On the moving carriage of a bench robot this bracket holds the end of a cable chain, and supports the leads where they turn forward into a hood; allow 10 N at the chain in any direction. From the carriage's centre-line (x), the columns' front faces (y, rearward) and the bench (z), it fixes to a plate whose rear face is at y −22, with M3 threads at x ±6, z 498, between side legs at x ±36.5 that end at y −4. The chain's end stands on z 482.5 with M3 screws at x 20, y 78 and 94; a cable clip needs an M4 screw at x −17, y 3; leads turn as far left as x −35, the hood's sides are at x ±40.8 up to y 66, and 300 are needed a year.

The chain ends 108 mm behind the only fixing face, so this is a shelf on a short upright leg. I cut it from 2 mm DC01 and bend it. At the 24 mm wide bend, 10 N downward on 108 mm gives 1,080 N mm over a section modulus of 16 mm³: 68 MPa, which mild steel bears.

Inside the hood the shelf is 72 mm wide and passes between the legs with 0.5 mm a side. Behind the hood it widens to x −48 and turns up in a 15 mm lip, which stops the turning leads from sliding off.

The chain's screws and the clip's screw go into clinch nuts, pressed into 4.2 and 5.4 mm holes. They give the thin sheet enough thread, and nobody has to hold a nut under the shelf.

CAD program (CadQuery, mm):

```python
"""Chain bracket."""

import cadquery as cq

CLEAR = {3: 3.4, 4: 4.5, 5: 5.5, 6: 6.6}
CLINCH = {3: 4.2, 4: 5.4}  # holes for clinch nuts
FLOOR = 6
COLUMN_D = 105
BEAM_Z = 394
BEAM_HALF = 55
CHAIN_Y = 86
CHAIN_H = 15
CHAIN_R = 18
CHAIN_WALL = 2.5
CHAIN_LOW = BEAM_Z + BEAM_HALF + CHAIN_H / 2
CHAIN_HIGH = CHAIN_LOW + 2 * CHAIN_R
CHAIN_END = (8, 39)
CHAIN_SCREW_Y = 8
Z_FLOOR = -28
Z_BASE_HALF = 40.8
Z_LEG = 4.3
HOOD_REAR = 66
SHELF_T, SHELF_X, SHELF_SCREW, SHELF_LIP = 2, (-48, 34), (6, 498), 15
P_CLIP_AT = (-30, 3)  # holds the heater leads on the shelf
P_CLIP_NYLON_HX = 13.0  # from the cable's axis to the screw
BOTH = (-1, 1)


def folded(plane, side, top, low, end, t):
    """The section of a bent sheet with the inside radius t: down along side, then out to end."""
    return (
        plane.moveTo(side, top)
        .lineTo(side, low + 2 * t)
        .tangentArcPoint((2 * t, -2 * t))
        .lineTo(end, low)
        .lineTo(end, low + t)
        .lineTo(side + 2 * t, low + t)
        .tangentArcPoint((-t, t))
        .lineTo(side + t, top)
        .close()
    )


SHELF_Z = CHAIN_HIGH - CHAIN_H / 2 - CHAIN_WALL
CHAIN_END_SCREWS = [(CHAIN_END[0] + 12, CHAIN_Y + s * CHAIN_SCREW_Y) for s in BOTH]
P_CLIP_SCREW = (P_CLIP_AT[0] + P_CLIP_NYLON_HX, P_CLIP_AT[1])

web, half, root = Z_FLOOR + FLOOR, Z_BASE_HALF - Z_LEG - 0.5, SHELF_X[0] + 3 * SHELF_T

flange = folded(
    cq.Workplane("YZ"), web, SHELF_SCREW[1] + 6, SHELF_Z - SHELF_T, 0, SHELF_T
).extrude(12, both=True)

shelf = (
    cq.Workplane("XY", origin=(0, 0, SHELF_Z - SHELF_T))
    .polyline([
        (-half, web + 8),
        (half, web + 8),
        (half, HOOD_REAR + 1),
        (SHELF_X[1], COLUMN_D),
        (root, COLUMN_D),
        (root, HOOD_REAR + 1),
        (-half, HOOD_REAR + 1),
    ])
    .close()
    .extrude(SHELF_T)
    .edges("|Z")
    .edges(">(1,1,0)")
    .fillet(3)
)

lip = folded(
    cq.Workplane("XZ", origin=(0, HOOD_REAR + 1, 0)),
    SHELF_X[0], SHELF_Z + SHELF_LIP, SHELF_Z - SHELF_T, root, SHELF_T,
).extrude(-(COLUMN_D - HOOD_REAR - 1))

web_holes = (
    cq.Workplane("XZ", origin=(0, web, 0))
    .pushPoints([(s * SHELF_SCREW[0], SHELF_SCREW[1]) for s in BOTH])
    .circle(CLEAR[3] / 2)
    .extrude(-SHELF_T)
)
top = cq.Workplane("XY", origin=(0, 0, SHELF_Z))
chain_holes = top.pushPoints(CHAIN_END_SCREWS).circle(CLINCH[3] / 2).extrude(-SHELF_T)
clip_hole = (
    cq.Workplane("XY", origin=(0, 0, SHELF_Z))
    .pushPoints([P_CLIP_SCREW])
    .circle(CLINCH[4] / 2)
    .extrude(-SHELF_T)
)

result = (
    flange.union(shelf)
    .union(lip)
    .cut(web_holes)
    .cut(chain_holes)
    .cut(clip_hole)
)
```
